- Swing-down leg for a camera gate on a crash sled. Upright, it carries the gate on a jack wheel while one person opens it; for the shot it folds along a sloping arm.
- Datum: the pivot, a 16 mm shoulder screw, 1,100 above the floor. Upright and folded positions are 52.4° apart.
- An M16 clamp screw sits in the arm's plate, 70 from the pivot, midway between the two positions. It must hold the leg in both.
- The jack is fixed by two M10 screws, 70 apart, at 720 from the pivot.
- Folded, the leg enters a hook 590 from the pivot. The hook's slot is 21 wide and ends 46 above the leg's middle line.
- Loads: 1 kN upright. Folded, 80 g square to the leg's face; the jack weighs 3.4 kg, centred 870 from the pivot.
- Eight a year.

Standing on its wheel with 1 kN is the easy case. The hard one is the shot: the jack hangs 280 beyond the hook and pulls with 2.7 kN, which bends the leg across its thickness. At 90 wide and 20 thick this gives 125 MPa, which 6061-T6 bears. The 20 also fits the hook's slot with 1 mm to spare.

Flat plate suits this, cut in one outline. The leg runs from 95 above the pivot to 750 below, which leaves 30 under the jack's tapped holes.

Round the pivot, at a radius of 70, runs a curved slot for the clamp screw. Its length is the 52.4° of swing, so its two ends stop the leg folded and upright without other parts. The plate widens there to leave about 17 mm on each side of the slot. The pivot hole is reamed, as play there would show at the wheel.

CAD program (CadQuery, mm):

```python
"""Gate leg."""

from math import acos, cos, degrees, radians, sin
import cadquery as cq

EDGE_BREAK = 0.4  # on the cut plates that a hand meets
PIN_X = 777
ROOT_Y = (90, 1435, 2065, 3410)
ARM_REACH = 93
FOOT_T = 20
FOOT_GAP = 1
ARM_ROOT_Z = 737
ARM_TIP_Z = 1620
TUBE_X = 2115
TUBE_Y = 250
TIP_W = 95
LEG_L = 750
LEG_W = 90
LEG_T = 20
LEG_CLAMP = 16
LEG_CLAMP_R = 70
LEG_PIVOT = 16
JACK_AT = 620
JACK_SCREWS = [(-35, -100), (35, -100)]
ARM_ENDS = cq.Vector(PIN_X + ARM_REACH + FOOT_GAP + FOOT_T, ROOT_Y[0], ARM_ROOT_Z), cq.Vector(TUBE_X - TIP_W, TUBE_Y + 40, ARM_TIP_Z)
ARM_WAY = (ARM_ENDS[1] - ARM_ENDS[0]).normalized()
LEG_SWING = round(degrees(acos(ARM_WAY.z)), 1)


def arc_slot(width):
    """A round-ended slot about the pivot, as thick as the leg."""
    inner, outer = LEG_CLAMP_R - width / 2, LEG_CLAMP_R + width / 2
    y, z = sin(radians(LEG_SWING / 2)), cos(radians(LEG_SWING / 2))
    return (
        cq.Workplane("YZ")
        .moveTo(-outer * y, outer * z)
        .threePointArc((0, outer), (outer * y, outer * z))
        .tangentArcPoint((inner * y, inner * z), relative=False)
        .threePointArc((0, inner), (-inner * y, inner * z))
        .tangentArcPoint((-outer * y, outer * z), relative=False)
        .close()
        .extrude(LEG_T / 2, both=True)
    )


def make_gate_leg():
    """The ends of its slot stop it folded and upright; the screw in the slot clamps it."""
    leg = (
        cq.Workplane("XY")
        .box(LEG_T, LEG_W, LEG_L + LEG_CLAMP_R)
        .translate((0, 0, (LEG_CLAMP_R - LEG_L) / 2))
        .edges("|X")
        .fillet(6)
        .union(arc_slot(50))
    )
    leg = leg.faces("<X or >X").edges().chamfer(EDGE_BREAK)
    leg = leg.cut(arc_slot(LEG_CLAMP + 0.4))

    pivot = cq.Workplane("YZ").circle(LEG_PIVOT / 2).extrude(LEG_T, both=True)
    screws = (
        cq.Workplane("YZ")
        .pushPoints([(y, z - JACK_AT) for y, z in JACK_SCREWS])
        .circle(10 / 2)
        .extrude(LEG_T, both=True)
    )
    return leg.cut(pivot).cut(screws)


result = make_gate_leg()
```
